This pivot pin joins a lifting arm to the boom of a pipe handler. All bores are 70 mm. From the outer face of the arm's outer boss, the arm's bosses lie at 0 to 25 mm and 311 to 336 mm. The boom's hub, beyond the arm, lies at 340 to 448 mm and has two bronze bushes with a gap between them at 394 mm. The hub loads the pin with up to 40 kN, uneven sharing between the two arms included, and turns slowly on it at every lift. A keeper plate on the outer boss holds the pin by two M10 bolts, 22 mm each side of its axis. Grease can be applied only from the inner end. Outdoor service; 24 a year.

The hub hangs outside the arm, so bending sets the strength. From the hub's middle to the middle of the nearest boss is 70.5 mm; 40 kN there gives 2.8 kN m and 85 N/mm² in a 69.8 mm shaft. The surface has to last in bronze with grit about, so I choose 42CrMo4, turned, induction hardened and ground.

The diameter leaves 0.2 mm of play in the 70 mm bores, so the pin can be drawn in the field. It is 449 mm long and ends 1 mm past the hub. Chamfers of 2 mm lead it in.

The outer end has two M10 threads, 16 mm deep, for the keeper plate, which stops the pin from walking or turning. At the inner end an M10 × 1 thread takes a grease nipple. A 9 mm bore leads in, and a 6 mm cross hole 55 mm from the end opens in the gap between the two bushes, so that one nipple feeds both.

The part in CadQuery (millimetres):

```python
"""Head pin. z = 0 is the outer face of the arm's outer boss, and the pin runs inward along -z."""

import cadquery as cq

PLATE = 12
ARM_Y = 580
UPPER_HALF = 155
MAIN_PIN = 70
PIN_PLAY = 0.2
BOSS_LENGTH = 25
KEEPER_SCREWS = (22, 16)
GREASE_WAY = 9
BOSS_PROUD = BOSS_LENGTH - PLATE
HEAD_HUB_Y = 304
grip = ARM_Y + UPPER_HALF + BOSS_PROUD - HEAD_HUB_Y + 3
greased = (0, 55)

r, tip = (MAIN_PIN - PIN_PLAY) / 2, -grip - 2
shaft = cq.Workplane("XY").circle(r).extrude(tip).faces("|Z").edges().chamfer(2)
piece = (
    shaft.faces(">Z")
    .workplane(origin=(0, 0, 0))
    .rarray(2 * KEEPER_SCREWS[0], 1, 2, 1)
    .cboreHole(8.5, 10, KEEPER_SCREWS[1], KEEPER_SCREWS[1] + 5)  # M10
)
for z, way, depth in zip((0, tip), (-1, 1), greased):
    if depth:
        end = cq.Workplane("XY", origin=(0, 0, z))
        piece = piece.cut(end.circle(10 / 2).extrude(way * 10))  # M10 x 1
        piece = piece.cut(end.circle(GREASE_WAY / 2).extrude(way * (depth + 5)))
        piece = piece.cut(
            cq.Workplane("YZ", origin=(0, 0, z + way * depth)).circle(6 / 2).extrude(r + 1)
        )

result = piece
```
